- The large gear in the first stage of a robot's base drive. It turns a hollow shaft through which cables pass.
- Meshes with a pinion of module 2, 23 teeth and 20 degree pressure angle, at 95 mm centres. The ratio is 72:23.
- Sits on the shaft's 58 mm spigot and against its 84 mm flange, which has six M5 threads on a 74 mm circle.
- Taking the flange face as zero, the pinion's teeth run from -1 to 15 mm. A fixed bearing ring of 72 mm outside diameter begins at 15 mm. Two fixed cast bosses, 18 mm across and centred 67 mm from the axis, begin at 14 mm. The gear room is 160 mm across.
- Peak torque 45 N m, reversing; up to 950 rpm; in grease.
- 300 pieces a year.

At the 72 mm pitch radius, 45 N m is a tooth force of 625 N. A face width of 12 mm keeps root bending near 60 MPa, which is low for hardened 42CrMo4. The width also lies wholly within the pinion's, so small axial errors do not shorten the contact, and it leaves 2 mm to the cast bosses and 3 mm to the fixed bearing ring.

The blank is turned and drilled, and the 72 teeth are hobbed. After hardening the 58 mm bore is ground, because it centres the teeth on the shaft.

Six M5 screws pull the wheel against the flange, and friction there carries the torque, about 1.2 kN at the screw circle. Their heads sit in counterbores 5 mm deep, flush with the face. That leaves 7 mm of steel under each head and just over 3 mm between counterbore and bore.

The part in build123d (millimetres):

```python
"""Centre wheel."""

import math
from typing import NamedTuple
from build123d import *

class Holes(NamedTuple):
    """Like holes that start at one level. kind: drill, tap, tap through, ream or dowel (reamed blind). sink: (d, height) cleared above. fine: a fine pitch."""
    side: str
    level: float
    spots: list
    d: float
    depth: float
    kind: str = "drill"
    sink: tuple = ()
    fine: float = 0

    @property
    def pitch(self):
        return self.fine or PITCH[self.d]

    @property
    def tap_drill(self):
        return round(self.d - self.pitch + 0.01, 1)

    @property
    def ream_drill(self):
        return round(self.d - 0.2, 1)


class Servo(NamedTuple):
    square: float
    can: float
    flange: float
    pilot: float
    pilot_h: float
    bolts: list
    hole: float
    shaft: float
    shaft_l: float
    stator_l: float
    brake_l: float
    encoder_l: float
    plug: float
    plug_h: float


class Reducer(NamedTuple):
    """Heights run from the back of the case's flange toward the output face, but the pilot's runs the other way."""
    flange: float
    flange_h: float
    pilot: float
    pilot_h: float
    body: float
    body_h: float
    out: float
    out_h: float
    core: float
    case_bolts: list
    case_m: float
    out_bolts: list
    out_m: float


def polar(r, degrees, centre=(0, 0)):
    return (centre[0] + r * math.cos(math.radians(degrees)), centre[1] + r * math.sin(math.radians(degrees)))


def ring(pcd, count, start=0, centre=(0, 0)):
    return [polar(pcd / 2, start + 360 * k / count, centre) for k in range(count)]


def corners(points):
    """The outline of a polygon; a third number rounds that corner."""
    outline = []
    for a, b, c in zip(points[-1:] + points[:-1], points, points[1:] + points[:1]):
        back, ahead = (Vector(p[0] - b[0], p[1] - b[1]).normalized() for p in (a, c))
        r = b[2] if len(b) > 2 else 0
        sine = ahead.cross(back).Z
        centre = Vector(b[0], b[1]) + (back + ahead) * (r / abs(sine) if r else 0)
        outline.append((centre.X, centre.Y, math.copysign(r, sine)))
    return outline


CENTRE = (0, 0)
PITCH = {3: 0.5, 4: 0.7, 5: 0.8, 6: 1, 8: 1.25, 10: 1.5}
CLEAR = {3: 3.4, 4: 4.5, 5: 5.5, 6: 6.6, 8: 9, 10: 11}
FIT = 0.03  # comes off a spigot
PRESS = 0.02  # on the seat of a bearing's tight ring
FLOAT = 0.5  # axial room of a bearing that only steadies
NIP = 0.2  # a clamped bearing ring stands so far out of its seat, more than its width may fall short
LEAD_IN = 0.5
EDGE_BREAK = 0.5
FOREARM_L = 800
FLANGE_L = 94
SERVO_130 = Servo(130, 122, 12, 110, 5, ring(145, 4, 45), 9, 22, 32, 124, 44, 28, 24, 30)
J4 = Reducer(90, 17, 66, 10, 72, 20, 70, 34, 58, ring(82, 12, 15), 3, ring(56, 8, 22.5), 4)
J6 = Reducer(56, 28, 36, 4, 42, 30, 42, 36, 36, ring(49, 6, 30), 3, ring(16, 4, 45), 4)
PULLEY_L = 16
MITRE_BACK = 20
BEARINGS = {"6811": (55, 72, 9), "7013": (70, 100, 13), "6809": (45, 58, 7), "688": (8, 16, 5)}
SLEEVE_D, SLEEVE_BORE, SLEEVE_FLANGE, SLEEVE_FLANGE_H, SLEEVE_L = 45, 39, 70, 5, 106
SLEEVE_SPIGOT, SLEEVE_SPIGOT_L = 48, 9
SLEEVE_TIP, SLEEVE_TIP_ANGLE = 41.5, 30  # ISO 6194-1 lead-in: it enters the shaft seal against the lip
SLEEVE_TIP_L = (SLEEVE_D - SLEEVE_TIP) / 2 / math.tan(math.radians(SLEEVE_TIP_ANGLE))
GEAR_MODULE, PINION_TEETH, WHEEL_TEETH, BACKLASH = 2, 23, 72, 0.08
WHEEL_W = 12
WHEEL_BORE = 58
WHEEL_BOLTS = ring(74, 6)
PINION_W = 16
PINION_L = 27
PINION_HUB = 38
NOSE_SEAT = -220
J4_SEAT = -180
NOSE_BEARING, NOSE_SHOULDERS = BEARINGS["7013"], (78, 91)
RIB_TOP = 174
J4_HOLLOW = 21
ROLL_SLEEVE = (20, 17, 34, 3, 85)  # outside, bore, flange, its height, length
ROLL_PILOT, ROLL_PILOT_END = J4_HOLLOW - 0.1, 23  # centres it in the reducer's output, clear of the input shaft
ROLL_HUB_X = J4_SEAT - J4.out_h
ROLL_HUB_D, ROLL_HUB_NECK, ROLL_HUB_L, ROLL_HUB_SPIGOT = 98, 23, 31, 68
ROLL_SPACER_T, ROLL_WAY = ROLL_HUB_X - NOSE_SEAT, 26
ROLL_HUB_SHOULDER = ROLL_SPACER_T + NOSE_BEARING[2]
COLLAR_D = 110
COLLAR_L = 22
TUBE_D = 65
TUBE_BORE = 52
TUBE_FLANGE = 88
TUBE_FLANGE_L = 10
TUBE_SPIGOT = 60
SPIGOT_L = 3
FORK_L = 215
TUBE_X = ROLL_HUB_X - ROLL_HUB_L
TUBE_L = FOREARM_L - FORK_L + TUBE_X
FORK_HALF_W = 44
PULLEY_Y = 49
BODY_HALF = 29
J6_SEAT = -44
GEAR_WAY = 23
TRUNNION_IN = 22
TRUNNION_SHOULDER = 49
CARTRIDGE_FROM, CARTRIDGE_END, CARTRIDGE_FLANGE = MITRE_BACK + 2, -J6_SEAT - J6.pilot_h, (30, 2)  # carries the J6 input shaft; from the J5 axis
GEAR_BEARINGS = (CARTRIDGE_FROM, CARTRIDGE_END - 5.5)
J6_FLOOR = CARTRIDGE_FLANGE[1] - CARTRIDGE_END
WRIST_SHAFT, WRIST_COLLAR = 8, 10
CROSS_D = WRIST_SHAFT - 0.01  # ground, to slide through its bearings
SHAFT_END = PULLEY_Y + PULLEY_L
FLANGE_D = 50
FLANGE_RECESS = 25
FLANGE_T, FLANGE_FLOOR = FLANGE_L + J6_SEAT - J6.out_h, 4  # the recess is 6 deep over the screw heads
DISC_D = 61
DISC_T = 12
SHELF_T = 6
SHELF_Z = RIB_TOP + 3
SHELF_BUSH, SHELF_HOLE, SHELF_RING = (22, 3), 9, 22  # they insulate the whole feeder from the robot
INSULATOR_D = 20
INSULATOR_H = 8
INSULATOR_NECK = 10
INSULATOR_NECK_H = 14.5
PORT_NECK = 31
PORT_BUSH = 37
PORT_STAND = 3
BUSBAR_X = 8


def point(side, spot, level):
    u, v = spot[:2]
    return Vector({"X": (level, u, v), "Y": (u, level, v), "Z": (u, v, level)}[side[-1]])


def sign(side):
    return -1 if side[0] == "-" else 1


def on(side, spot, level, spin=0):
    """The place whose z looks toward that side."""
    return Plane(point(side, spot, level), point(side, (1, 0), 0), point(side, CENTRE, sign(side))).location * Rot(0, 0, spin)


def bends(outline):
    """For each circle of an outline: where the band meets it, its middle, where it leaves, the radius and the angle."""
    headings = []
    for a, b in zip(outline, outline[1:] + outline[:1]):
        headings.append(math.degrees(math.atan2(b[1] - a[1], b[0] - a[0]) - math.asin((b[2] - a[2]) / math.dist(a[:2], b[:2]))))
    found = []
    for (u, v, r), come, go in zip(outline, headings[-1:] + headings[:-1], headings):
        angle = (go - come) % 360 if r > 0 else -((come - go) % 360)
        found.append((*(polar(r, come - 90 + angle * f, (u, v)) for f in (0, 0.5, 1)), r, abs(angle)))
    return found


def band(outline, place):
    turns, edges = bends(outline), []
    for (meet, middle, leave, r, _), following in zip(turns, turns[1:] + turns[:1]):
        if r:
            edges.append(Edge.make_three_point_arc(place(meet), place(middle), place(leave)))
        edges.append(Edge.make_line(place(leave), place(following[0])))
    return Face(Wire(edges))


def turned(profile, axis="Z", spot=CENTRE, mode=Mode.ADD):
    """Revolves corners (radius, level) about an axis through the spot."""
    section = band(corners(profile), lambda p: point(axis, (spot[0] + p[0], spot[1]), p[1]))
    return revolve(section, Axis(point(axis, spot, 0), point(axis, CENTRE, 1)), mode=mode)


def rods(d, start, end, axis="Z", spots=(CENTRE,), mode=Mode.ADD):
    with Locations(*[on(axis, spot, (start + end) / 2) for spot in spots]):
        Cylinder(d / 2, abs(end - start), mode=mode)


def pierce(d, start, end, axis="Z", spots=(CENTRE,)):
    rods(d, start, end, axis, spots, Mode.SUBTRACT)


def drill(*patterns):
    """Cuts the holes. A blind thread is drilled two pitches deeper."""
    for h in patterns:
        out = sign(h.side)
        pierce(h.d, h.level, h.level - out * h.depth, h.side, h.spots)
        if h.kind == "tap":
            pierce(h.tap_drill, h.level, h.level - out * (h.depth + 2 * h.pitch), h.side, h.spots)
        if h.kind == "dowel":
            pierce(h.ream_drill, h.level, h.level - out * (h.depth + 1), h.side, h.spots)
        if h.sink:
            pierce(h.sink[0], h.level, h.level + out * h.sink[1], h.side, h.spots)


def flank(module, teeth, backlash):
    """Radius and half angle along an involute flank of 20 degrees, from root to tip."""
    pitch_r = module * teeth / 2
    base, root, tip = pitch_r * math.cos(math.radians(20)), pitch_r - 1.25 * module, pitch_r + module
    involute = lambda r: math.tan(a := math.acos(min(base / r, 1))) - a
    half = (math.pi * module / 2 - backlash) / (2 * pitch_r) + involute(pitch_r)
    return [(r, math.degrees(half - involute(r))) for r in (root + (tip - root) * k / 6 for k in range(7))]


def gear_sketch(teeth):
    side, edges = flank(GEAR_MODULE, teeth, BACKLASH), []
    for k in range(teeth):
        at, step = 360 * k / teeth, 360 / teeth
        up, down = [polar(r, at - a) for r, a in side], [polar(r, at + a) for r, a in side[::-1]]
        edges += [Edge.make_spline([Vector(p) for p in up]), Edge.make_three_point_arc(up[-1], polar(side[-1][0], at), down[0]),
                  Edge.make_spline([Vector(p) for p in down]),
                  Edge.make_three_point_arc(down[-1], polar(side[0][0], at + step / 2), polar(side[0][0], at + step - side[0][1]))]
    return Face(Wire(edges))


def steps(*lands, first=0, last=0):
    """Corners of a stepped profile from lands (d, from, to); first and last chamfer its ends, negative in a bore."""
    profile = [(d / 2, z) for d, *levels in lands for z in levels]
    (r0, z0), (r1, z1) = profile[0], profile[-1]
    start = [(r0 - first, z0), (r0, z0 + abs(first))] if first else profile[:1]
    end = [(r1, z1 - abs(last)), (r1 - last, z1)] if last else profile[-1:]
    return start + profile[1:-1] + end


def outer(*lands):
    return steps(*lands, first=LEAD_IN, last=LEAD_IN)


def broken(d, start, end):
    """The lands of a collar with both its edges broken."""
    return [(d - 2 * EDGE_BREAK, start), (d, start + EDGE_BREAK, end - EDGE_BREAK), (d - 2 * EDGE_BREAK, end)]


def inner(*lands):
    return steps(*lands, first=-LEAD_IN, last=-LEAD_IN)


TRUNNION_L = FORK_HALF_W - BODY_HALF
TRUNNION_FROM = TRUNNION_IN - BODY_HALF
TRUNNION_STEP = TRUNNION_L - BEARINGS["6809"][2] - FLOAT
PROFILES = {  # outside and inside, each from its low end up
    "cable sleeve": (steps((SLEEVE_SPIGOT - FIT, -SLEEVE_SPIGOT_L, 0), (SLEEVE_FLANGE - FIT, 0, SLEEVE_FLANGE_H),
                           (SLEEVE_D, SLEEVE_FLANGE_H, SLEEVE_L - SLEEVE_TIP_L), (SLEEVE_TIP, SLEEVE_L), first=LEAD_IN),
                     inner((SLEEVE_BORE, -SLEEVE_SPIGOT_L, SLEEVE_L))),
    "centre wheel": (steps((GEAR_MODULE * (WHEEL_TEETH + 2), 0, WHEEL_W)), inner((WHEEL_BORE, 0, WHEEL_W))),
    "pinion": (steps((GEAR_MODULE * (PINION_TEETH + 2), 0, PINION_W), (PINION_HUB, PINION_W, PINION_L), last=LEAD_IN), inner((SERVO_130.shaft, 0, PINION_L))),
    "roll hub": (outer((NOSE_BEARING[0] + PRESS / 2, ROLL_SPACER_T + NIP, ROLL_HUB_SHOULDER), (NOSE_SHOULDERS[0], ROLL_HUB_SHOULDER, ROLL_HUB_NECK), (ROLL_HUB_D, ROLL_HUB_NECK, ROLL_HUB_L)),
                 inner((ROLL_WAY, ROLL_SPACER_T + NIP, ROLL_HUB_L - 4), (ROLL_HUB_SPIGOT, ROLL_HUB_L - 4, ROLL_HUB_L))),
    "roll spacer": (outer((NOSE_SHOULDERS[0], 0, ROLL_SPACER_T)), inner((ROLL_SLEEVE[2], 0, ROLL_SLEEVE[3]), (ROLL_WAY, ROLL_SLEEVE[3], ROLL_SPACER_T))),
    "roll sleeve": (steps((ROLL_SLEEVE[2] - 0.1, 0, ROLL_SLEEVE[3]), (ROLL_PILOT, ROLL_SLEEVE[3], ROLL_PILOT_END),
                          (ROLL_SLEEVE[0], ROLL_PILOT_END + LEAD_IN, ROLL_SLEEVE[4]), last=LEAD_IN), steps((ROLL_SLEEVE[1], 0, ROLL_SLEEVE[4]))),
    "forearm tube": (outer((ROLL_HUB_SPIGOT - 3 * FIT, -SPIGOT_L, 0), *broken(COLLAR_D, 0, COLLAR_L), (TUBE_D + 4, COLLAR_L), (TUBE_D, COLLAR_L + 6, TUBE_L - TUBE_FLANGE_L),
                           *broken(TUBE_FLANGE, TUBE_L - TUBE_FLANGE_L, TUBE_L), (TUBE_SPIGOT - FIT, TUBE_L, TUBE_L + SPIGOT_L)),
                     steps((TUBE_BORE, -SPIGOT_L, TUBE_L + SPIGOT_L))),
    "trunnion": (outer((GEAR_WAY + 1 - FIT, TRUNNION_FROM, 0), (TRUNNION_SHOULDER, 0, TRUNNION_STEP), (BEARINGS["6809"][0] + PRESS, TRUNNION_STEP, TRUNNION_L)),
                 inner((16 - PRESS / 2, TRUNNION_FROM, TRUNNION_FROM + 5), (14, TRUNNION_FROM + 5, TRUNNION_L - 5), (16 - PRESS / 2, TRUNNION_L - 5, TRUNNION_L))),
    "cross shaft": (outer((CROSS_D, 8, MITRE_BACK), (WRIST_COLLAR, MITRE_BACK, TRUNNION_IN), (CROSS_D, TRUNNION_IN, SHAFT_END)), steps((0, 8, SHAFT_END))),
    "spacer": (steps((WRIST_COLLAR + 0.5, 0, PULLEY_Y - FORK_HALF_W)), steps((WRIST_SHAFT + 0.1, 0, PULLEY_Y - FORK_HALF_W))),
    "gear spacer": (steps((WRIST_COLLAR + 0.5, MITRE_BACK, CARTRIDGE_FROM)), steps((WRIST_SHAFT + 0.1, MITRE_BACK, CARTRIDGE_FROM))),
    "gear cartridge": (outer((GEAR_WAY - FIT, CARTRIDGE_FROM, -J6_FLOOR), (CARTRIDGE_FLANGE[0], -J6_FLOOR, CARTRIDGE_END)),
                       inner((16 - PRESS / 2, CARTRIDGE_FROM, GEAR_BEARINGS[0] + 5), (14, GEAR_BEARINGS[0] + 5, GEAR_BEARINGS[1]), (16 - PRESS / 2, GEAR_BEARINGS[1], CARTRIDGE_END))),
    "tool flange": (outer((FLANGE_D - FIT, -2, FLANGE_T)), inner((J6.out, -2, 0), (6, 0, FLANGE_FLOOR), (FLANGE_RECESS, FLANGE_FLOOR, FLANGE_T))),
    "insulating disc": (outer((DISC_D, -SPIGOT_L, DISC_T)), inner((FLANGE_D, -SPIGOT_L, 0), (20, 0, DISC_T))),
    "insulator": (steps((INSULATOR_D, 0, INSULATOR_H), (INSULATOR_NECK - 0.3, INSULATOR_H, INSULATOR_H + INSULATOR_NECK_H)), steps((CLEAR[6], 0, INSULATOR_H + INSULATOR_NECK_H))),
    "insulating ring": (steps((INSULATOR_D, 0, INSULATOR_H)), steps((INSULATOR_NECK, 0, INSULATOR_H))),
    "shelf bush": (steps((SHELF_BUSH[0], -SHELF_BUSH[1], 0), (SHELF_HOLE - 0.3, 0, SHELF_T + 2.5)), steps((6.2, -SHELF_BUSH[1], SHELF_T + 2.5))),
    "shelf ring": (steps((SHELF_RING, 0, SHELF_Z - RIB_TOP)), steps((SHELF_HOLE, 0, SHELF_Z - RIB_TOP))),
    "port bush": (steps((PORT_BUSH, 0.2 - PORT_STAND, BUSBAR_X)), steps((PORT_NECK + 0.2, 0.2 - PORT_STAND, BUSBAR_X))),
}
WHEEL_HOLES = Holes("+Z", WHEEL_W - 5, WHEEL_BOLTS, 5.5, WHEEL_W - 5, sink=(9.5, 5))

with BuildPart() as wheel:
    extrude(gear_sketch(WHEEL_TEETH), WHEEL_W, dir=(0, 0, 1))
    turned([(0, 0), *PROFILES["centre wheel"][1], (0, WHEEL_W)], mode=Mode.SUBTRACT)
    drill(WHEEL_HOLES)

result = wheel.part
```
